On top of a robot's turning base, this part carries the arm's shoulder drive. Measured from the turning axis, the hub below has a 168 mm rim round a recess 140 mm wide and 7 mm deep, with screw heads 3 mm high on its floor. The shoulder block stands to the left, from x −91 to −22, with M6 threads at x −44 and −70, y ±25. Its cable hole is at x −62, and the wires come up on the axis. An arm support needs two M4 threads at x 18, y −63 and −51. The shoulder can put 229 N m on the joint, tilting fore and aft. Rain falls on it; 40 a year are needed.

The part is a round adapter, so it is turned from 6061 and finished on the mill. It is 172 mm across and 8 mm thick. A 1.5 mm pilot fits the hub's recess with 0.06 mm of play and centres the arm.

The shoulder's four M6 screws come from below, countersunk, and must go in before the plate meets the hub. At 229 N m across 50 mm, each of the two loaded screws pulls 2.3 kN, so the plate keeps its full 8 mm there.

Seven M5 screws on a 156 mm circle hold it to the hub. None sits at the far left, where the shoulder block would cover it. The squares of their distances from the tilting axis add up to 0.0304 m², so the worst carries 229 × 0.078 / 0.0304 = 590 N.

A 16 mm channel underneath leads the wires to the shoulder. A pocket on the lightly loaded side leaves a 4 mm skin and saves weight.

The part in CadQuery (millimetres):

```python
"""Turret plate."""

import math
import cadquery as cq


def sin(angle):
    return math.sin(math.radians(angle))


def cos(angle):
    return math.cos(math.radians(angle))


def polar(radius, angle, centre=(0, 0)):
    return centre[0] + radius * cos(angle), centre[1] + radius * sin(angle)


LEAD_IN = 0.5
CORNER_R = 6.5  # inside corners of deep milled walls
CLEARANCE = {2.5: 2.9, 3: 3.4, 4: 4.5, 5: 5.5, 6: 6.6, 8: 9}
COUNTERBORE = {2.5: 5, 3: 6.5, 4: 8, 5: 10, 6: 11}
SUNK_HEAD = 2.24  # ISO 10642: across, in screw diameters
TURRET_Y = 512
HUB_RECESS = 140
TURRET_PLATE_D = 172
TURRET_PLATE_T = 8
TURRET_POCKET, TURRET_SKIN = (128, -20, -42), 4  # under the plate, clear of shoulder and arm rest: across, from x, from y; what it leaves
TURRET_SCREWS = [polar(78, a) for a in (0, 60, 90, 120, 240, 270, 300)]
SHOULDER_FEET, SHOULDER_CABLE_X = [(x, y) for x in (-44, -70) for y in (-25, 25)], -62
REST_X = 18
REST_FOOT = (438, 468)


def level(z):
    return cq.Workplane("XY", origin=(0, 0, z))


REST_SCREWS = [(REST_X, y - TURRET_Y) for y in (REST_FOOT[0] + 11, REST_FOOT[1] - 7)]


def make_turret_plate():
    plate = level(0).circle(TURRET_PLATE_D / 2).extrude(TURRET_PLATE_T).faces(">Z").edges().chamfer(1)
    spigot = level(-1.5).circle((HUB_RECESS - 0.06) / 2).extrude(1.5).faces("<Z").edges().chamfer(LEAD_IN)

    across, x, y = TURRET_POCKET
    depth = TURRET_PLATE_T + 1.5 - TURRET_SKIN
    pocket = (
        level(-1.5)
        .circle(across / 2)
        .extrude(depth)
        .intersect(cq.Workplane("XY", origin=(x, y, -1.5)).box(across - x, across - y, depth, centered=False))
        .edges("|Z")
        .filter(lambda e: e.Center().x < across / 2 - 1)
        .fillet(CORNER_R)
    )

    # the cables' way from the middle to the shoulder
    channel = level(-1.5).center(SHOULDER_CABLE_X / 2 + 1, 0).slot2D(22 - SHOULDER_CABLE_X, 16).extrude(7)
    passage = level(0).center(SHOULDER_CABLE_X + 5, 0).slot2D(24, 14).extrude(TURRET_PLATE_T)

    piece = plate.union(spigot).cut(pocket).cut(channel).cut(passage)
    return (
        piece
        .copyWorkplane(level(TURRET_PLATE_T))
        .pushPoints(TURRET_SCREWS)
        .cboreHole(CLEARANCE[5], COUNTERBORE[5], 5)
        .copyWorkplane(level(0).workplane(invert=True))
        .pushPoints(SHOULDER_FEET)
        .cskHole(CLEARANCE[6], SUNK_HEAD * 6, 90)
        .cut(level(-1.5).pushPoints(SHOULDER_FEET).circle(17 / 2).extrude(1.5))
        .copyWorkplane(level(TURRET_PLATE_T))
        .pushPoints(REST_SCREWS)
        .hole(4)
    )


result = make_turret_plate()
```
